The cable connector on top of a servo motor is closed by this upper half, which must keep out spray, screen the leads and be earthed. Its datum is the seam with the lower half and the axis of the round neck below: the lower half is 42 mm wide in front and 33 mm near its rear end, reaches from 33 mm ahead of the axis to 19 mm behind it, and has M2.5 threads on the centre line at 24 mm ahead and 11.5 mm behind, each in a 5 mm recess 1 mm deep. A plate with two sockets, 39 x 18 x 2.5 mm with round ends, stands upright from 31.8 to 29.3 mm ahead of the axis, half of it above the seam, and must be held on all sides. The sockets sit 10.5 mm to either side of the centre line and, with their lock nuts, are up to 16.4 mm across. There are 24 mm of free height, and 6,000 are needed a year.

Screening and earthing call for metal, and the thin, curved shape suits zinc die casting. Walls are 1.5 mm, or 1.1 mm where the plate's groove thins them, and the half shell is widest at its seam, so it draws straight out of the die.

A groove 2.7 mm wide across the mouth traps the socket plate with 0.1 mm of play on each face.

Two posts inside carry the clamping force down to the lower half. Each ends in a pilot 0.8 mm high, which enters the 5 mm recess and aligns the halves. The screw holes are cored, so nothing is drilled.

The heads sit in 5 mm recesses. The skin slopes down towards the rear, so a raised pad gives the rear screw a level surround. The seats are masked when the lid is painted: serrated washers bite the bare zinc there and earth it.

Liquid gasket along the seam and round the plate keeps out spray. It must also ring both pilots, since water can pass the serrated washers and run down the screw holes.

The model, in FreeCAD:

```python
"""Connector lid."""

from math import radians, tan

import FreeCAD as App
import Part
from FreeCAD import Vector

FRAME = 80
LEAD = 0.5  # added to the wall, gives the height of the flat at the rear end
DRAFT, CORE_DRAFT = 1.5, 4
CLEAR = {2.5: 2.9, 3: 3.4, 4: 4.5, 5: 5.5}  # ISO 273 medium holes
SEAM_Z = 96
SOCKET_X = 10.5
NOSE, TAIL = -33, 19
SHELL_SIDE = [(10.3, -32), (10.5, -22), (8.4, 0), (6, 15.5)]  # radius of the flanks along y
SHELL_WALL, MOUTH_R = 1.5, 8.3
PLATE_R, PLATE_T, PLATE_FROM, PLATE_PLAY = 9, 2.5, -31.8, 0.2  # plate, sockets and seam lie in liquid gasket, which is not drawn
LID_SCREWS = [(-24, 7.8, 14), (11.5, 4.2, 10)]  # y, height under the head, length
LID_BOSS_D, LID_RECESS_D, LID_PAD_D, LID_PAD_Z = 7.4, 5, 7, 7.5
LID_PILOT_D = 5
LID_PILOT_H = 0.8
NECK_H = SEAM_Z - FRAME
SERRATED_T = 0.45


def lean(height, angle=DRAFT):
    return height * tan(radians(angle))


def upright(points):
    """Points (radius, y) on the upright plane through the socket's axis."""
    return [Vector(SOCKET_X, y, r) for r, y in points]


def spline(points):
    curve = Part.BSplineCurve()
    curve.interpolate(upright(points))
    return curve.toShape()


def tangent_arc(start, end, tangent):
    """Arc from start to end that leaves start along the unit vector tangent."""
    start, end = upright([start, end])
    chord = end - start
    length = chord.Length
    along = chord * (1 / length)
    middle = start + (tangent + along) * (length / (2 * (1 + tangent.dot(along))))
    return Part.Arc(start, middle, end).toShape()


def shell_section(inside):
    """Half of the connector's long section (radius, y): its skin, or its room with the groove for the socket plate."""
    if inside:
        side = [(r - SHELL_WALL, y) for r, y in SHELL_SIDE[1:]]
        front, back, floor = PLATE_FROM - PLATE_PLAY / 2, PLATE_FROM + PLATE_T + PLATE_PLAY / 2, PLATE_R + PLATE_PLAY
        mouth = [(MOUTH_R, NOSE), (MOUTH_R, front - 0.2), (floor, front), (floor, back), (MOUTH_R, back + 0.2), (MOUTH_R, back + SHELL_WALL), (PLATE_R, back + SHELL_WALL + 1)]
        end = TAIL - SHELL_WALL
        edges = Part.makePolygon(upright([(0, end), (0, NOSE)] + mouth)).Edges
        flank = spline([mouth[-1]] + side)
    else:
        side = SHELL_SIDE
        end = TAIL
        flank = spline(side)
        nose = (side[0][0] - 1, NOSE)
        edges = Part.makePolygon(upright([(0, end), (0, NOSE), nose])).Edges
        edges.append(tangent_arc(side[0], nose, flank.tangentAt(flank.FirstParameter) * -1))
    flat = (SHELL_WALL + LEAD, end)
    edges.append(flank)
    edges.append(tangent_arc(side[-1], flat, flank.tangentAt(flank.LastParameter)))
    edges.append(Part.LineSegment(*upright([flat, (0, end)])).toShape())
    return Part.Face(Part.Wire(edges))


def shell_body(section):
    """A long section swept round a half stadium above the seam."""
    body = section.extrude(Vector(-2 * SOCKET_X, 0, 0))
    flank = section.revolve(Vector(SOCKET_X, 0, 0), Vector(0, 1, 0), 90)
    other = flank.mirror(Vector(0, 0, 0), Vector(1, 0, 0))
    return body.fuse([flank, other]).removeSplitter()


skin, room = shell_body(shell_section(False)), shell_body(shell_section(True))

pad = Part.makeCone(LID_PAD_D / 2 + lean(2, 30), LID_PAD_D / 2, 2, Vector(0, LID_SCREWS[1][0], LID_PAD_Z - 2))
bosses = [
    Part.makeCone(LID_BOSS_D / 2 - 0.2, LID_BOSS_D / 2 + lean(NECK_H) - 0.2, NECK_H, Vector(0, y, 0))
    for y, _, _ in LID_SCREWS
]
lid = skin.fuse(pad).removeSplitter().cut(room.cut(bosses))

for y, head, _ in LID_SCREWS:
    seat = head - SERRATED_T
    pilot = Part.makeCone(LID_PILOT_D / 2 - 0.2, LID_PILOT_D / 2, LID_PILOT_H, Vector(0, y, -LID_PILOT_H))
    recess = Part.makeCone(LID_RECESS_D / 2, LID_RECESS_D / 2 + lean(5, CORE_DRAFT), 5, Vector(0, y, seat))
    hole = Part.makeCone(CLEAR[2.5] / 2 - 0.1, CLEAR[2.5] / 2 + lean(seat) - 0.1, seat + LID_PILOT_H, Vector(0, y, -LID_PILOT_H))
    lid = lid.fuse(pilot).cut(recess).cut(hole)

result = lid.removeSplitter()
Part.show(result)
```
